Design the axle between a gearmotor and a 150 mm drive wheel. Measure z from the inner face of the housing, outward.

The motor's 8 mm shaft, with a 1 mm flat, reaches in as far as z 16. A key can reach a screw at z 8 from the side, through the housing. The housing's bore is 24 mm as far as z 18; then come two 6001 bearings (bore 12, width 8) to z 34. Next on the axle are a loose spacer of 8 mm and the wheel, whose keyed 12 mm bore is 30 mm long and takes a 4 × 4 × 20 key. A washer of 5.3 mm bore closes the stack.

The wheel carries up to 150 N at z 57, and the motor gives 4 N m at its peak. The drive reverses all day, indoors. Build quantity: 60 a year.

One turned piece of C45 joins motor and wheel, so no coupling has to fit in the housing. A 20 mm collar takes the motor shaft in an 8.02 mm bore, and an M4 set screw bears on the flat. At 4 N m that is 1,000 N at the shaft's surface, so the screw needs threadlocker.

A 16 mm shoulder at z 18 stops the inner rings. The seats are 12.01 mm for a light press; beyond them the stub is 11.96, so the wheel slides on. The axle ends at z 71.5, half a millimetre inside the wheel. The M5 end screw therefore clamps wheel, spacer and both inner rings against the shoulder.

Bending is greatest in the middle of the outer bearing: 150 × 27 = 4,050 N mm, or 24 MPa on 12 mm. The thin place is between the keyway's floor and the M5 thread, where 1 mm is left.

CAD program (FreeCAD, mm):

```python
"""Axle."""

import FreeCAD as App
import Part
from FreeCAD import Vector

Y = Vector(0, 1, 0)
Z = Vector(0, 0, 1)
PITCH = {5: 0.8}
B6001 = (12, 28, 8)
SHAFT_PRESS = 0.01
MOTOR_SHAFT = 8
TRACK = 338
WHEEL_W = 30
BLOCK_X = 112
BLOCK_L = 34
COLLAR_D = 20
COLLAR_L = 15
SET_SCREW_AT = 8
KEY = 4
KEY_L = 20


def turned(profile):
    """Revolves corners (radius, z) about z."""
    points = [Vector(r, 0, z) for r, z in profile]
    face = Part.Face(Part.makePolygon(points + points[:1]))
    return face.revolve(Vector(0, 0, 0), Z, 360)


def slot(length, width, depth, floor, z):
    """A round-ended slot along z, open towards +y."""
    r = width / 2
    low, high = z - length / 2, z + length / 2
    a, b = Vector(-r, floor, low + r), Vector(r, floor, low + r)
    c, d = Vector(r, floor, high - r), Vector(-r, floor, high - r)
    wire = Part.Wire([
        Part.Arc(a, Vector(0, floor, low), b).toShape(),
        Part.LineSegment(b, c).toShape(),
        Part.Arc(c, Vector(0, floor, high), d).toShape(),
        Part.LineSegment(d, a).toShape(),
    ])
    return Part.Face(wire).extrude(Y * depth)


SEAT_AT = BLOCK_L - 2 * B6001[2]
AXLE_END = TRACK / 2 + WHEEL_W / 2 - BLOCK_X - 0.5
KEY_AT = TRACK / 2 - BLOCK_X
# the set screw's drill starts 1 mm outside the collar
AXLE_SET = Part.makeCylinder(4 / 2, 7 + 1, Vector(0, -COLLAR_D / 2 - 1, SET_SCREW_AT), Y)
AXLE_TIP = [
    Part.makeCylinder(5 / 2, 12, Vector(0, 0, AXLE_END), -Z),
    Part.makeCylinder((5 - PITCH[5]) / 2, 12 + 3 * PITCH[5], Vector(0, 0, AXLE_END), -Z),
]
AXLE_SEAT, AXLE_STUB = B6001[0] + SHAFT_PRESS, B6001[0] - 0.04  # the wheel slides onto the stub
AXLE_SHAPE = [(COLLAR_D / 2 - 0.5, 1), (COLLAR_D / 2, 1.5), (COLLAR_D / 2, 1 + COLLAR_L), (8, 1 + COLLAR_L), (8, SEAT_AT),
              (AXLE_SEAT / 2, SEAT_AT), (AXLE_SEAT / 2, BLOCK_L), (AXLE_STUB / 2, BLOCK_L + 1), (AXLE_STUB / 2, AXLE_END - 0.5), (AXLE_STUB / 2 - 0.5, AXLE_END)]
AXLE_SOCKET = Part.makeCylinder((MOTOR_SHAFT + 0.02) / 2, 17, Vector(0, 0, 1), Z)
KEYWAY_FLOOR = B6001[0] / 2 - 2.5

part = turned([(0, 1), *AXLE_SHAPE, (0, AXLE_END)])
for hole in [AXLE_SOCKET, AXLE_SET, *AXLE_TIP]:
    part = part.cut(hole)
part = part.cut(slot(KEY_L, KEY, KEY, KEYWAY_FLOOR, KEY_AT))  # DIN 6885

result = part
Part.show(result)
```
